A vibrating feeder of about 10 kg stands on four M8 studs beside a press. The shelf below is too small for them, so a plate must spread the load. Ten a year.

From the feeder's axis, with x toward the press and y to the back:
- Studs: x = 70.5 and -38.5 mm, y = ±76 mm. Their height is set by hand and locked with nuts above the plate.
- Shelf: flat, from x = 35.5 mm inward, y = ±50 mm. It has M6 threads at x = 47.5 and 69.5 mm, y = ±25 mm.
- An upright rivet track passes through the plate's level at x = 94.5 to 104.5 mm, y = -88 to -76 mm, and must not be touched.
- Screw heads must not stand above the plate.

The feeder has rubber feet and runs near 100 Hz.

The outer studs hang 74 mm beyond the shelf and carry about 65 N, which stresses a 12 mm plate by little more than 1 MPa. Threads and screw heads set the thickness instead. Twelve millimetres gives the M8 studs one and a half diameters in aluminium, and takes 6.5 mm deep counterbores for the M6 heads with 5.5 mm left below.

The outline is 157 x 170 mm, with a notch of 16 x 50 mm at the front corner next to the press. Without it the plate would run into the track; with it, 11 mm stays free. Three outer corners are cut off by 8 mm.

I have the shape laser-cut from 6061 plate. Counterbores and threads follow on the mill, all from the top face.

CAD program (CadQuery, mm):

```python
"""Left deck. x = 0 is the middle of the press, so the feeder's axis stands at x = -255.5, y = 0. The underside, which lies on the shelf, is z = 0."""

import cadquery as cq

CLEAR = {2.5: 2.7, 3: 3.4, 4: 4.5, 5: 5.5, 6: 6.6, 8: 9, 10: 11, 16: 17.5}
SINK = {4: 8, 5: 9.5, 6: 11, 8: 14.5, 10: 17}
PUNCH_X = (-19, 38)
SHELF_SCREW_Y = 25
DECK_SCREW_X = (186, 208)
DECK_T = 12
DECK_IN = 156
DECK_OUT = (313, 336)
DECK_D = 170
PLATFORM_U = (153, 309)
STUD_U = (166, 275)
STUD_Y = 76


def both(offset, middle=0):
    return (middle - offset, middle + offset)


def grid(xs, ys):
    """Every combination of the given x and y values."""
    return [(x, y) for x in xs for y in ys]


def sunk(size):
    return size + 0.5


side = 0

hand, punch = 2 * side - 1, abs(PUNCH_X[side])
out, y, notch = DECK_OUT[side], DECK_D / 2, punch + PLATFORM_U[0]
corners = [(DECK_IN, -35), (notch, -35), (notch, 8 - y), (notch + 8, -y), (out - 8, -y), (out, 8 - y), (out, y - 8), (out - 8, y), (DECK_IN, y)]

plate = (
    cq.Workplane("XY")
    .polyline([(hand * a, b) for a, b in corners])
    .close()
    .extrude(DECK_T)
    .faces(">Z")
    .workplane(origin=(0, 0, DECK_T))
    .pushPoints(grid([hand * x for x in DECK_SCREW_X], both(SHELF_SCREW_Y)))
    .cboreHole(CLEAR[6], SINK[6], sunk(6))
    # Threads at their major diameter
    .pushPoints(grid([hand * (punch + u) for u in STUD_U], both(STUD_Y)))
    .hole(8)
)

result = plate
```
